When a gimbal's crew opens the clamps to set the camera's height, cage and camera can drop. A stop on the cage's upright tube, above and below each clamp, has to catch them.

- Tube: carbon, 15 mm in diameter. The stop's inner end stands 22.5 mm from the tilt axis with the cage centred.
- Wanted travel: 10 mm each way.
- Clamp: its sleeve round the tube ends 10 mm from the tilt axis. A spine rises beyond that to a flat end 17 mm from the tilt axis, its flank 7.2 mm to one side of the tube's axis and starting 5 mm in front of it. A 3.2 mm fillet joins spine and sleeve.
- Screw heads on the clamp come within 9 mm of the tube's axis and reach up to 15.8 mm from the tilt axis.
- Load: 74 N of cage and camera, shared by two stops, after a drop of up to 20 mm.
- Four a gimbal, 1,200 a year.

A flanged ring is enough, turned from 6061 and bonded on. Its place never changes, so it needs no clamp screw, which could work loose.

The clamp's screw heads limit the radius to 9 mm where the ring passes them. A plain ring of 8.7 mm radius, 17.4 mm across, can't be relied on. Where the spine begins, its rim reaches √(8.7² − 5²) = 7.1 mm to the side, just short of the spine's flank, so it lands on the fillet, 2.5 mm above the sleeve. Only 0.08 mm parts its rim from the flank, less than ordinary tolerances and the play of an open clamp, and the fillet is just 13° from upright where the rim meets it, so such a ring can jam early or wedge.

The ring therefore has a flange 25 mm across, which reaches √(12.5² − 5²) = 11.5 mm to the side there, 4.3 mm past the flank. The flange's face stands 4.5 mm behind the ring's inner end, so 27 mm from the tilt axis. It lands on the spine's flat end at 17 mm, short of the screw heads, and keeps the 10 mm.

A neck takes the inner end to its 22.5 mm and adds to the bond. It is 16.4 mm across, which clears the screw heads by 0.8 mm. Where the spine begins, it reaches √(8.2² − 5²) = 6.5 mm to the side, 0.7 mm short of the flank, and it stops 2.5 mm above the sleeve.

The bore is 15.2 mm, which gives the epoxy 0.1 mm all round, and the wall is 4.9 mm in the flange and 0.6 mm in the neck, which takes no blow. The flange's length of 6 mm gives π × 15 × 6 = 283 mm² of bond; I don't count the neck's. The standing load of 37 N stresses it by 0.13 MPa. A drop that multiplies this by twenty, to 740 N, gives 2.6 MPa on average. But the ring lands on one side, about 12 mm off the tube's axis, and the tilting adds 740 × 12 / (π × 7.5² × 6) = 8.4 MPa. The worst spot sees 11 MPa, which a structural epoxy, good for some 20 MPa, still carries.

The model, in OpenSCAD:

```openscad
// Stop collar. Its axis is the tube's; z = 0 is its inner end, not the tilt axis.

$fn = 96;

BOND = 0.2;  // on the diameter of a carbon tube: a line of 0.1, which glass beads in the epoxy keep
CAGE_TUBE = 15;
STOP_NECK_D = 16.4;  // passes the clamp's spine and screw heads
STOP_NECK_H = 4.5;
STOP_FLANGE_D = 25;  // lands on the spine's flat end
STOP_COLLAR_H = 10.5;  // neck and flange
CHAMFER = 0.2;

module stop_collar() {
    bore_r = (CAGE_TUBE + BOND) / 2;
    neck_r = STOP_NECK_D / 2;
    flange_r = STOP_FLANGE_D / 2;

    rotate_extrude()
        polygon([
            [bore_r, CHAMFER],
            [bore_r + CHAMFER, 0],
            [neck_r - CHAMFER, 0],
            [neck_r, CHAMFER],
            [neck_r, STOP_NECK_H],
            [flange_r - CHAMFER, STOP_NECK_H],
            [flange_r, STOP_NECK_H + CHAMFER],
            [flange_r, STOP_COLLAR_H - CHAMFER],
            [flange_r - CHAMFER, STOP_COLLAR_H],
            [bore_r, STOP_COLLAR_H]
        ]);
}

stop_collar();
```
